- Dark shield on the chest of a toy cat. It covers the place where the upper and lower body shells meet.
- Datum: centreline x = 0, shell seam z = 0, distances forward from the shoulder axis.
- Window in the shells: six-sided, with corners at x ±11, z 19.5; x ±16, z −2.5; x ±7.5, z −11. It is 0.15 mm larger all round. Between 28 and 33 mm forward the seam drops to z −2.5, so that it meets the window at the widest corners.
- Chest wall: 2 mm thick. Its outside is 36.5 mm forward at z −2, 35 at z 18 and 33 at z −15, and falls back 3 mm at x ±16.
- Ribs inside at x ±5 have their fronts 30.7 mm forward above z 15, and 30 mm forward below z −6.
- Children press it and pick at its edge. It must not come out.
- The shells close vertically, after the badge is in place.
- 100,000 a year.

The badge has to stay in a window that is split between two shells, so the shells themselves can hold it. A flange reaches 1.45 mm past the window all round, behind the chest wall. Once the shells close, it cannot come forward, and no screw or glue is needed. The ribs limit how far it can be pushed in.

It is injection moulded in black ABS, so the colour needs no paint. The face follows the chest and stands 0.4 mm proud, which leaves little edge for a fingernail. The flange is 1.3 mm thick and starts 0.1 mm behind the wall, so the badge does not hold the shells apart.

Inside the rim the back is hollowed to leave a 2 mm plate, because a solid block there would sink on the visible face. The sides have 1 degree of draft and narrow toward the front.

The model, in build123d:

```python
"""Badge."""

import functools
import math
from itertools import accumulate
from build123d import *

WALL = 2.0
DRAFT = 1.0
CHEST_ROWS = [
    (-38, 3, 9, 3, 2, 2, 6, 0),
    (-35.5, -10, 24, 13, 2, 2, 6, 0),
    (-27, -24, 38, 23.5, 2.2, 2.2, 5, 0.01),
    (-14, -33, 47.5, 30.5, 2.3, 2.3, 4, 0.03),
    (0, -36.5, 51, 33, 2.3, 2.3, 3, 0.05),
    (13.5, -36, 48, 32, 2.3, 2.3, 2, 0.12),
    (26, -35, 36, 29.5, 2.2, 2.2, -2, 0.24),
    (33.5, -34.5, 19.5, 25.5, 2, 2, -7.5, 0.27),
    (38, -34, 13.5, 24.5, 2, 2, -10.5, 0.27),
    (43, -33.5, 12, 24, 2, 2, -11, 0.27),
]
ROUND_TURNS = [*range(0, 180, 12)]  # where a section is sampled, in degrees from its back
TOE_TURNS = [0, 15, 30, 45, 60, 75, 90, 104, 116, 125, 131, 135, 139, 145, 154, 166]
TOE_CREASE = 135
BADGE = [(11, 19.5), (16, -2.5), (7.5, -11)]
BADGE_PROUD, BADGE_FLANGE, BADGE_BACK = 0.4, 1.6, 1.4


def slope(degrees):
    return math.tan(math.radians(degrees))


def eased(rows, count):
    """Rows at even steps, on curves that pass through the given ones and never overshoot them."""
    rows = [(*row, 0)[:9] for row in rows]
    steps = [math.hypot(b[0] - a[0], max(abs(v - u) for u, v in zip(a[1:4], b[1:4]))) for a, b in zip(rows, rows[1:])]
    rates = [[(v - u) / h for u, v in zip(a, b)] for a, b, h in zip(rows, rows[1:], steps)]
    slopes = [rates[0], *([2 * p * q / (p + q) if p * q > 0 else 0 for p, q in zip(a, b)] for a, b in zip(rates, rates[1:])), rates[-1]]
    runs, out = [0, *accumulate(steps)], []
    for i in range(count):
        s = i * runs[-1] / (count - 1)
        k = min(sum(run < s for run in runs[1:]), len(steps) - 1)
        t, h = (s - runs[k]) / steps[k], steps[k]
        out.append([(1 + 2 * t) * (1 - t) ** 2 * a + t * (1 - t) ** 2 * h * p + t * t * (3 - 2 * t) * b + t * t * (t - 1) * h * q for a, b, p, q in zip(rows[k], rows[k + 1], slopes[k], slopes[k + 1])])
    return out


def spot(row, turn, level):
    """The point of a section that lies so many degrees round from its back. Its tilt fades out within level of its widest line."""
    height, front, back, half, full_front, full_back, widest, tilt, crease = row
    c, s = math.cos(math.radians(turn)), math.sin(math.radians(turn))
    n = (full_front + full_back) / 2 + (full_back - full_front) / 2 * math.tanh(3 * c)
    r = (abs(c) ** n + abs(s) ** n) ** (-1 / n) * (1 - crease / half * math.exp(-abs(math.degrees(math.acos(c)) - TOE_CREASE) / 9))
    middle = (front + back) / 2
    y = middle + (back - front) / 2 * r * c + (widest - middle) * (1 - (r * c) ** 2)
    return Vector(half * r * s, y, height + tilt * (y - widest) * (1 - level**2 / ((y - widest) ** 2 + level**2) if level else 1))


def ring_through(points, turns, creased):
    """One section: a closed curve, or two curves that meet in a pair of creases. The chest has only closed curves."""
    if not creased:
        return Wire([Edge.make_spline(points, periodic=True, parameters=[*turns, turns[0] + 360])])
    a, b = turns.index(360 + TOE_CREASE), turns.index(720 - TOE_CREASE)
    toe = Edge.make_spline(points[a:b + 1], parameters=turns[a:b + 1])
    return Wire([toe, Edge.make_spline(points[b:] + points[:a + 1], parameters=[*(turn - 360 for turn in turns[b:]), *turns[:a + 1]])])


def lofted(rows, under=0.0, count=24, turns=ROUND_TURNS, at=Plane.XY, level=0):
    """A smooth solid through the rows, or the one that lies so far under its skin."""
    creased = turns is TOE_TURNS and not under
    turns = [*turns, 180, *(360 - turn for turn in turns[:0:-1])]
    turns = [*turns[-2:], *(360 + turn for turn in turns[:-2])]
    rows, sections, on = eased(rows, count), [], functools.partial(spot, level=level)
    for k, row in enumerate(rows):
        below, above = rows[max(k - 1, 0)], rows[min(k + 1, count - 1)]
        points = [on(row, turn) - (on(above, turn) - on(below, turn)).cross(on(row, turn + 6) - on(row, turn - 6)).normalized() * under for turn in turns]
        if k in (0, count - 1):
            cap = sum(p.Z - row[7] * p.Y for p in points) / len(points)
            points = [Vector(p.X, p.Y, cap + row[7] * p.Y) for p in points]
        sections.append(ring_through([at.from_local_coords(p) for p in points], turns, creased))
    return Solid.make_loft(sections)


def whole(half):
    """The outline of which the right half is given."""
    return [*half, *((-x, y) for x, y in half[::-1] if x)]


@functools.cache
def chest(under):
    return lofted(CHEST_ROWS, under, 26)


def badge_prism(by):
    with BuildPart() as tool:
        with BuildSketch(Plane.XY.offset(25)) as outline:
            Polygon(*whole(BADGE[::-1]), align=None)
            offset(amount=by + 10 * slope(DRAFT), kind=Kind.INTERSECTION)
            fillet(outline.vertices(), max(1.2 + by, 0.8))
        extrude(amount=20, taper=DRAFT)
    return tool.part.moved(Rot(90, 0, 0))


with BuildPart() as badge:
    add(badge_prism(0) & chest(0).moved(Pos(0, -BADGE_PROUD)))
    add(badge_prism(BADGE_FLANGE) & chest(WALL).moved(Pos(0, 0.1)))
    add(chest(WALL).moved(Pos(0, BADGE_BACK)), mode=Mode.SUBTRACT)
    add(badge_prism(-BADGE_FLANGE) & chest(WALL).moved(Pos(0, -BADGE_PROUD)), mode=Mode.SUBTRACT)

result = badge.part
```
